When a pool robot's pump stops, the dirt it has gathered must not fall back out of the inlet. This part is the lid that prevents it. It works wholly under water, with no spring: the flow of 25 L/min lifts it, and it has to drop shut unaided.

Origin at the middle of the opening, on its flat seat; sizes in mm. The opening is 100 along x and 18 along y. The hinge line is at y -13.5, 3 above the seat. Two 2 mm pins reach in from lugs whose inner faces are at x = ±44.4, as far as x = ±36.4. The lugs are 4 thick, stand 6 above the seat and reach from y -17 to -10. The seat's plate continues behind the hinge to y -19 and can serve as a stop; opening should end at 60°. Chlorinated water with sand. Two per robot, 60,000 a year.

Without a spring the material must sink, which rules out PP at 0.9 g/cm³. ASA, at about 1.07, does it: roughly 6 cm³ weighs 0.4 g in water. That is little, so closing on a sandy seat needs a test.

The flap is an injection-moulded tray with a 1.6 mm floor, 1.6 mm walls and one cross rib. The walls keep the long floor flat on its seat. It overlaps the opening by 1.4 mm at the ends, 1.9 at the front and 0.6 at the hinge side.

Two knuckles, 7 mm wide, turn on the pins with 2.3 mm bores, loose enough for fine grit to wash through. Behind the hinge they end in heels that meet the plate at 60°, so the flap always leans toward shut.

CAD program (CadQuery, mm):

```python
"""Flap. A shallow tray that lies on the inlet; its heels stop it when it is open.
The origin is at the middle of the opening, but 29.5 below the seat: the seat is at z = INLET_TOP."""

import math
import cadquery as cq

DRAFT = 1
INLET_L = 100
INLET_W = 18
INLET_TOP = 29.5
FLAP_Y = -13.5
FLAP_Z = 32.5
FLAP_X = 44
FLAP_PIN_D = 2
FLAP_OPEN = 60
FLAP_PIN_BORE = FLAP_PIN_D + 0.3


def oblong(x0, x1, y0, y1, radius=0):
    sketch = cq.Sketch().rect(x1 - x0, y1 - y0)
    if radius:
        sketch = sketch.vertices().fillet(radius).reset()
    return sketch


def prism(x0, x1, y0, y1, z0, z1, radius=0):
    """A drafted block: full size at z0, narrowing down toward z1."""
    top = cq.Plane(origin=((x0 + x1) / 2, (y0 + y1) / 2, z0), xDir=(1, 0, 0), normal=(0, 0, -1))
    return cq.Workplane(top).placeSketch(oblong(x0, x1, y0, y1, radius)).extrude(z0 - z1, taper=DRAFT)


half, front, back = INLET_L / 2 + 1.5, INLET_W / 2 + 2, -INLET_W / 2 - 0.7
heel_y, heel_z = 4.5, (FLAP_Z - INLET_TOP - 4.5 * math.sin(math.radians(FLAP_OPEN))) / -math.cos(math.radians(FLAP_OPEN))

flap = prism(-half, half, back, front, FLAP_Z + 3.2, INLET_TOP, 2)
for x0, x1 in ((-half + 1.6, -0.8), (0.8, half - 1.6)):
    flap = flap.cut(prism(x0, x1, back + 1.6, front - 1.6, FLAP_Z + 3.2, INLET_TOP + 1.6, 1))

knuckle = [(back + 0.8, FLAP_Z + 3.2), (FLAP_Y - heel_y - 0.1, FLAP_Z + 3.2), (FLAP_Y - heel_y, FLAP_Z + heel_z), (FLAP_Y - 2.6, FLAP_Z + heel_z),
           (FLAP_Y - 2.4, FLAP_Z - 2.5), (FLAP_Y + 2.4, FLAP_Z - 2.5), (FLAP_Y + 2.6, FLAP_Z + 0.5), (back + 0.8, FLAP_Z + 0.5)]
for x0 in (FLAP_X - 7, -FLAP_X):
    flap = flap.union(
        cq.Workplane("YZ", origin=(x0, 0, 0))
        .polyline(knuckle).close().extrude(7)
        .edges("|X and <Z").fillet(2.3)
        .intersect(prism(x0, x0 + 7, -30, 0, FLAP_Z + 3.2, INLET_TOP))
    )

flap = flap.cut(cq.Workplane("YZ", origin=(-half, FLAP_Y, FLAP_Z)).circle(FLAP_PIN_BORE / 2).extrude(2 * half))

result = flap
```
